This part is the floor of a granule hopper's outlet, with the opening through which granules fall to a spreader. Seen from above and measured from the outlet's axis, it lies in a round housing of 127 mm bore, on a foam gasket. Four screw bosses stand below it at 56 mm radius, at 45, 135, 225 and 315 degrees. A chute lies beyond the line y = -34; everything else underneath is a dry room for gears. A gate turns just above the part on a hub of 12 mm diameter, which this part has to centre. An O-ring of 12 mm bore and 2.65 mm cord lies round the hub and seals on this part's upper face. The gate's leaf reaches 39 degrees either side of its middle, and swings from 270 to 360 degrees. Granules up to 6 mm, abrasive and sometimes corrosive, press on it with about 50 N. The yearly need is 120.

Granules slide over it and a gate scrapes just above, so it has to be hard, flat and slow to corrode. I laser-cut it from 2 mm 304 stainless and passivate it. A painted or anodised coat could wear through at the opening.

The disc is 126.4 mm across, an easy drop into the 127 mm bore. The opening has its straight inner edge at y = -34, on the chute's wall, so nothing falls into the dry room. It reaches out to 58 mm radius and spans 33 degrees either side of 270. That is about 1,190 mm², and at the middle it is 24 mm deep, four of the largest granules. The gate's leaf overlaps it by 6 degrees at each side.

The hub turns in a 12.2 mm hole, and the O-ring keeps dust out of the gap round it. Only three bosses get a screw: the leaf sweeps over the one at 315 degrees and would strike a head there. The 50 N presses the plate down on all four bosses, which carry it without trouble; the three screws only hold it against the gasket's push.

CAD program (build123d, mm):

```python
"""Port plate."""

from functools import cache
from math import cos, radians, sin
from build123d import *

Z = Vector(0, 0, 1)
CUT = Mode.SUBTRACT
CLIP = Mode.INTERSECT
CLEAR = {2: 2.4, 3: 3.4, 4: 4.5, 5: 5.5, 6: 6.6}


def polar(r, angle):
    return r * cos(radians(angle)), r * sin(radians(angle))


DRUM_D = 134
DRUM_WALL = 3.5
CHUTE = 34
DRUM_BOSSES = [polar(56, 45 + 90 * k) for k in range(4)]
PORT_SCREWS = DRUM_BOSSES[:3]  # the gate sweeps over the fourth
SHEET = 2


def boss(at, way, d, length, d_end=None, mode=Mode.ADD):
    """A cylinder or cone from a point along a direction."""
    with Locations(Plane(Vector(at), z_dir=way)):
        base = (Align.CENTER, Align.CENTER, Align.MIN)
        return Cone(d / 2, d_end / 2, length, align=base, mode=mode) if d_end else Cylinder(d / 2, length, align=base, mode=mode)


def holes(points, d, z0, z1):
    with Locations(*((x, y, (z0 + z1) / 2) for x, y in points)):
        Cylinder(d / 2, z1 - z0, mode=CUT)


def sector(r0, r1, half, middle):
    with BuildSketch() as fan:
        Circle(r1)
        Polygon((0, 0), polar(2 * r1, middle - half), polar(2 * r1, middle + half), align=None, mode=CLIP)
        if r0:
            Rectangle(4 * r1, 2 * r0, rotation=middle - 90, mode=CUT)
    return fan.sketch


@cache
def make_port_plate():
    with BuildPart() as p:
        boss((0, 0, 0), Z, DRUM_D - 2 * DRUM_WALL - 0.6, SHEET)
        extrude(sector(CHUTE, 58, 33, 270), SHEET, mode=CUT)
        holes([(0, 0)], 12.2, 0, SHEET)
        holes(PORT_SCREWS, CLEAR[3], 0, SHEET)
    return p.part


result = make_port_plate()
```
